Twelve vanes, 10.5 mm high and 30 degrees apart in a rotor 57 mm across and 26.97 mm wide, need a ring to guide them so that they sweep at least 30 cm³ a turn in two strokes; no springs hold them out. The ring sits between two plates 82.6 mm across, whose suction and delivery ports alternate every 90 degrees and span 54 degrees each, with notches that reach 5 degrees beyond the delivery ports; at 36.5 mm radius two 4 mm pins pass in line with delivery, and two M4 screws on one diagonal. Inlet oil surrounds the ring and should also enter through it, oil at up to 172 bar fills two opposite quarters of its bore, and the 2,000 pumps built a year turn at 1,000 to 1,500 rpm, a few of them the other way with the same ring.

Vane tips rub on the whole bore, so I choose bearing steel 100Cr6, turned from tube, drilled, milled for the track and the windows, hardened and ground.

Radii of 29 and 32 mm over 27 mm of width sweep 2 x 27 x π x (32² - 29²) = 31 cm³. The width leaves the rotor 0.03 mm of side play. The track rises and falls over 54 degrees, like the ports. Dwells of 36 degrees, less 5 for a notch, still exceed the vane pitch. The harmonic ramp asks for 1.5 x (180 / 54)² = 16.7 mm, against about 24 mm of radius at the vane's centre of mass. Friction aside, centrifugal force suffices at any speed.

Delivery pressure pulls the ring apart with about 17.2 x 27 x 43 = 20 kN and bends it. I estimate a peak near 510 MPa, to be tested. The suction windows are therefore ovals, about 9.5 x 4.6 mm, lying along the hoop tension. The pin holes are 4.3 mm wide and set 0.1 mm inward: they centre the ring at rest and let it swell.

The part in CadQuery (millimetres):

```python
"""Rear cam ring."""

from math import atan2, cos, pi, radians, sin
import cadquery as cq

hand = -1
d, width = 82.6, 27
minor, major = 29, 32
window = [(7, 0, 1.6), (0, 3.2, 9)]
bolt_r = 36.5
screw, pin = 4, 4
RAMP = 54
SCREW_PLAY = 0.5
RING_PLAY, RING_INSET = 0.3, 0.1  # the ring's pin holes lie inward: the pins centre it at rest and let it swell under pressure


def polar(r, angle):
    return r * cos(radians(angle)), r * sin(radians(angle))


def cam_radius(angle):
    """Harmonic rise over the suction port, dwell, harmonic fall over the delivery port, dwell."""
    from_minor = abs((angle * hand + 135) % 180 - 90)
    u = min(max((from_minor - 45) / RAMP + 0.5, 0), 1)
    return minor + (major - minor) * (1 - cos(pi * u)) / 2


def cam_track():
    def at(angle):
        return polar(cam_radius(angle), angle)
    track = cq.Workplane("XY").moveTo(*at(-RAMP / 2))
    for port in range(0, 360, 90):
        start, end = port - RAMP / 2, port + RAMP / 2
        track = track.spline(
            [at(start + RAMP * i / 18) for i in range(1, 19)],
            tangents=[polar(1, start + 90), polar(1, end + 90)],
            includeCurrent=True,
        ).threePointArc(at(port + 45), at(start + 90))
    return track.close()


def window_outline():
    """A rhombus with rounded corners."""
    (u, _, tip_r), (_, v, crown_r) = window
    slope = atan2(v, u)
    tip = u - tip_r / sin(slope)  # centres of the corner arcs
    crown = v - crown_r / cos(slope)
    tu, tv = tip + tip_r * sin(slope), tip_r * cos(slope)
    cu, cv = crown_r * sin(slope), crown + crown_r * cos(slope)
    return (
        cq.Workplane("YZ", origin=(0, 0, width / 2))
        .moveTo(tu, -tv)
        .threePointArc((tip + tip_r, 0), (tu, tv))
        .lineTo(cu, cv)
        .threePointArc((0, crown + crown_r), (-cu, cv))
        .lineTo(-tu, tv)
        .threePointArc((-tip - tip_r, 0), (-tu, -tv))
        .lineTo(-cu, -cv)
        .threePointArc((0, -crown - crown_r), (cu, -cv))
        .close()
    )


pin_holes = (
    cq.Workplane("XY")
    .polarArray(bolt_r - RING_INSET, 90, 360, 2)
    .circle((pin + RING_PLAY) / 2)
    .extrude(width)
)
screw_holes = (
    cq.Workplane("XY")
    .polarArray(bolt_r, -45 * hand, 360, 2)
    .circle((screw + SCREW_PLAY) / 2)
    .extrude(width)
)

ring = (
    cq.Workplane("XY")
    .circle(d / 2)
    .extrude(width)
    .cut(cam_track().extrude(width))
    .cut(pin_holes)
    .cut(screw_holes)
    .cut(window_outline().extrude(d, both=True))  # for suction; oval, and long in the way of the hoop stress
)

result = ring
```
